A sheet loader's column has two box posts with a 100 mm channel between them, and this part closes the channel's back from the base plate to the head plate, 2370 mm higher, and ties the posts together. Measured from its lower end and the channel's centreline, it holds two bearing blocks of a lift screw, each by two M10 screws 50 mm apart, at heights of 688 and 2175 mm; each block must shift 2 mm to either side for lining up, while the screw's 9.5 kN goes into separate ledges. A greaser must reach a ball nut 123 mm long, centred near 1594 mm, through an opening under a 90 x 214 mm cover with M5 screws at 72 x 194 mm; the shop is dusty, and 120 are needed a year.

The plate ties two posts and clamps two blocks, but does not carry the lifting load. Laser-cut S235, 8 mm thick, suits that: it welds to the posts along both edges and gives the M5 cover screws 8 mm of thread without nuts behind.

It is 100 x 2370 mm, the full channel. The bearing blocks get four level slots, 15 x 11 mm. An M10 screw can move 2.5 mm each way from the middle in them, so the blocks can follow the screw's true line before they are tightened.

The hatch is 56 x 170 mm, centred at 1585 mm, with 12 mm corner radii. It is longer than the nut, and about 17 mm of metal stays between its rounded corners and the cover's threads. The slots and the hatch are cut in the same laser run as the outline. The four cover holes are drawn at the thread's full 5 mm, so they are left out of that run, drilled 4.2 mm and tapped M5.

The model, in build123d:

```python
"""Back plate. Heights run along y from the floor, 20 mm below the plate's lower end."""

from build123d import *

LIFT_DOWN = 800
LIFT_OVERRUN = 7
CLEAR = {3: 3.4, 4: 4.5, 5: 5.5, 6: 6.6, 8: 9, 10: 11, 12: 13.5}
BOTH = (-1, 1)
BASE_T = 20
COLUMN_H, HEAD_PLATE_T = 2400, 10
POST_TOP = COLUMN_H - HEAD_PLATE_T
POST_W = 100
POST_Y = 100
CHANNEL = 2 * POST_Y - POST_W
BACK_T = 8
HATCH_Z = 1605
HATCH = (56, 170)
HATCH_BOLT = (36, 97)
HATCH_BOLTS = [(i * HATCH_BOLT[0], HATCH_Z + j * HATCH_BOLT[1]) for i in BOTH for j in BOTH]
DRIVE_Z = 2285  # axis of the worm gearbox's output
BEVEL = 90
CAP_T = 20
THRUST_TOP = DRIVE_Z - BEVEL / 2 - CAP_T
BLOCK_SLOT = 15
THRUST_H = 50
THRUST_BOLT_Y = 25
BUFFER_L = 60
SEAT_Z = 1600
FOOT_TOP = SEAT_Z - LIFT_DOWN - LIFT_OVERRUN - BUFFER_L


def circles(points, d):
    with Locations(*points):
        Circle(d / 2, mode=Mode.SUBTRACT)


def slots(points, length, width, turn=0):
    with Locations(*points):
        SlotOverall(length, width, turn, mode=Mode.SUBTRACT)


def panel(x0, x1, y0, y1, radius=0, mode=Mode.ADD):
    with Locations(((x0 + x1) / 2, (y0 + y1) / 2)):
        if radius:
            RectangleRounded(abs(x1 - x0), abs(y1 - y0), radius, mode=mode)
        else:
            Rectangle(abs(x1 - x0), abs(y1 - y0), mode=mode)


THRUST_BOLTS = [(i * THRUST_BOLT_Y, top - THRUST_H / 2) for top in (THRUST_TOP, FOOT_TOP) for i in BOTH]

with BuildPart() as piece:
    with BuildSketch():
        panel(-CHANNEL / 2, CHANNEL / 2, BASE_T, POST_TOP)
        slots(THRUST_BOLTS, BLOCK_SLOT, CLEAR[10])
        with Locations((0, HATCH_Z)):
            RectangleRounded(*HATCH, 12, mode=Mode.SUBTRACT)
        circles(HATCH_BOLTS, 5)
    extrude(amount=BACK_T)

result = piece.part
```
